Wire is wound tightly round the teeth of a motor's stator, and the steel's sharp ends would cut its enamel. A guard is needed at both ends of all twelve teeth: 120,000 a year. Heights are from the stack's end face, radii from the motor's axis.

- Tooth: 11 mm wide, from 40.5 to 58 mm radius. Behind it, at 62 mm, is a 2.5 mm square hole.
- Slot liners stand 3 mm out of the stack along the tooth's sides.
- Coil: 1.9 mm wire in three layers, the first of eight turns side by side; its rear end rises to 17.6 mm.
- At the rear, a ring-shaped circuit board must rest at 20 mm height, between 39 and 63 mm radius.
- At the front, a turning hub of 44 mm radius comes within 15 mm of the stack.
- The bore, 38.5 mm in radius, stays free.
- 130 °C in use, next to live wire.

One shape serves both ends, so a single mould makes all 24. Glass-filled, flame-retardant nylon insulates and bears the wire's pull when hot.

The wire runs over a dome as wide as the tooth. It rises straight for 2.5 mm and then rounds over at 5.5 mm radius, about three wire diameters, which spares the enamel. The dome is hollow from below with 1.5 mm walls, so it does not sink as it cools.

Two cheeks, 1.9 mm thick, keep the turns in place. They stand 17.3 mm apart, and eight turns take 15.4 mm. The outer cheek is 20 mm high, above the coil, and carries the board. The inner one stops at 13 mm, 2 mm short of the turning hub, and starts 0.3 mm outside the bore.

A thin foot behind the outer cheek has a 2.3 mm square peg for the hole in the stack. It stops the cap from turning until the coil holds it down.

The part in build123d (millimetres):

```python
"""Tooth end cap. Rounds one end of a tooth for the wire; its cheeks hold the turns and carry the board."""

import math
from build123d import *

TOOTH_W, TOOTH_TIP, TOOTH_ROOT = 11, 40.5, 58
PEG_R, PEG_HOLE = 62, 2.5
DOME_WALL, DOME_RISE, CHEEK_T, CHEEK_W, CHEEK_H = 1.5, 2.5, 1.9, 16, (13, 20)    # inner and outer cheek


def anticlockwise(corners):
    return corners if sum(a[0] * b[1] - b[0] * a[1] for a, b in zip(corners, corners[1:] + corners[:1])) > 0 else corners[::-1]


def shape(corners, plane=Plane.XY):
    """A sketch through corners (x, y) or (x, y, radius)."""
    corners = anticlockwise(corners)
    with BuildSketch(plane) as sketch:
        Polygon(*[p[:2] for p in corners], align=None)
        for radius in sorted({p[2] for p in corners if len(p) > 2}):
            spots = [p[:2] for p in corners if p[2:] == (radius,)]
            fillet([v for v in sketch.vertices() if any(math.dist((v.X, v.Y), p) < 1e-4 for p in spots)], radius)
    return sketch.sketch


r, inner, outer = TOOTH_W / 2, TOOTH_TIP + 0.2 - CHEEK_T / 2, TOOTH_ROOT + CHEEK_T / 2
with BuildPart() as hollow:
    with BuildSketch():
        with Locations(((inner + outer) / 2, 0)):
            Rectangle(outer - inner - CHEEK_T, TOOTH_W)
    extrude(amount=r + DOME_RISE, taper=2)
    with BuildSketch(Plane.YZ):
        SlotCenterToCenter(2 * DOME_RISE, TOOTH_W - 2 * DOME_WALL, rotation=90)
    extrude(amount=outer, mode=Mode.INTERSECT)
with BuildPart() as part:
    with BuildSketch(Plane.YZ.offset(inner)):
        SlotCenterToCenter(2 * DOME_RISE, TOOTH_W, rotation=90)
        split(bisect_by=Plane.XZ, keep=Keep.BOTTOM)
    extrude(amount=outer - inner)
    for middle, width, height in zip((inner, outer), (TOOTH_W, CHEEK_W), CHEEK_H):
        with BuildSketch():
            with Locations((middle, 0)):
                Rectangle(CHEEK_T, width)
        extrude(amount=height, taper=0.7)
    add(hollow.part, mode=Mode.SUBTRACT)
    # A foot with a peg that enters the yoke
    extrude(shape([(outer, -3), (PEG_R + 2, -3, 1), (PEG_R + 2, 3, 1), (outer, 3)]), DOME_WALL, taper=2)
    with BuildSketch():
        with Locations((PEG_R, 0)):
            Rectangle(PEG_HOLE - 0.2, PEG_HOLE - 0.2)
    extrude(amount=-PEG_HOLE, taper=2)

result = part.part
```
